A large, thin deck lid over a carrier's electrical cabinet sags in the middle when someone steps on it, and needs a prop there. The floor's upper face and the lid's underside are 174 mm apart. An M6 stud stands 15 mm up from the floor, and an M6 x 12 screw comes down through the 3 mm lid in line with it. The prop stands in a gap of about 120 mm between two motor controllers, among cables. Allow for a foot load of 1 kN. Four are needed a year.

The prop has to fill 174 mm exactly and hold a thread at each end. A piece of 16 mm round 6061 bar, sawn to length and tapped M6 at both ends, does that with nothing to weld.

Strength hardly matters: 1 kN on the ring left round the thread is about 6 MPa, and Euler's buckling load is near 70 kN. The diameter is chosen for a broad seat under the thin lid and for a good grip by hand, as the post is spun on to its stud. It leaves about 50 mm to the controller on either side.

Both threads are 18 mm deep, so the 15 mm stud cannot bottom before the post sits on the floor. With both ends alike, it cannot be fitted upside down.

CAD program (build123d, mm):

```python
"""Lid post."""

from math import radians, sin, tan
from build123d import *

UP = (0, 0, 1)
DOWN = (0, 0, -1)
CUT = Mode.SUBTRACT
SHEET = 3
BELLY, DECK = 180, 360
POST_D, POST_L, POST_THREAD = 16, DECK - BELLY - 2 * SHEET, 18


def spot(x, y, z, way=UP):
    """The mouth of a hole, and the way that it faces."""
    return Location(Plane((x, y, z), z_dir=way))


def outline(corners):
    """A face through corners (u, v) or (u, v, radius)."""
    return rounded_face([(Vector(c[0], c[1]), c[2] if len(c) > 2 else 0) for c in corners])


def rounded_face(corners):
    ends = []
    for (before, _), (corner, radius), (after, _) in zip(corners[-1:] + corners, corners, corners[1:] + corners[:1]):
        a, b = (before - corner).normalized(), (after - corner).normalized()
        half = radians(a.get_angle(b)) / 2
        ends.append((corner + a * (radius / tan(half)), corner + (a + b).normalized() * (radius / sin(half) - radius), corner + b * (radius / tan(half))) if radius else (corner,))
    edges = []
    for this, following in zip(ends, ends[1:] + ends[:1]):
        if len(this) == 3:
            edges.append(Edge.make_three_point_arc(*this))
        if (following[0] - this[-1]).length > 1e-6:
            edges.append(Edge.make_line(this[-1], following[0]))
    return Face(Wire(edges))


def rounds(d, spots, zs, mode=Mode.ADD):
    with Locations(*[s * Pos(0, 0, sum(zs) / 2) for s in spots]):
        Cylinder(d / 2, abs(zs[1] - zs[0]), mode=mode)


def disc(d, zs, mode=Mode.ADD):
    rounds(d, [Pos()], zs, mode)


def turned(profile, mode=Mode.ADD):
    """Revolves corners (radius, z) about z."""
    with BuildSketch(Plane.XZ) as sketch:
        add(outline(profile))
    revolve(sketch.sketch, Axis.Z, mode=mode)


def drilled(spots, d, depth, thread=0, thread_depth=0):
    """Blind holes that end in the drill's point, tapped at the mouth if a thread is given."""
    mouth = [(thread / 2, 0), (thread / 2, -thread_depth), (d / 2, -thread_depth)] if thread else [(d / 2, 0)]
    with BuildPart() as drill:
        turned([(0, 0), *mouth, (d / 2, -depth), (0, -depth - 0.3 * d)])
    with Locations(*spots):
        add(drill.part, mode=CUT)


POST_ENDS = [spot(0, 0, 0, DOWN), spot(0, 0, POST_L)]

with BuildPart() as part:
    disc(POST_D, (0, POST_L))
    drilled(POST_ENDS, 5, POST_THREAD + 3, 6, POST_THREAD)

result = part.part
```
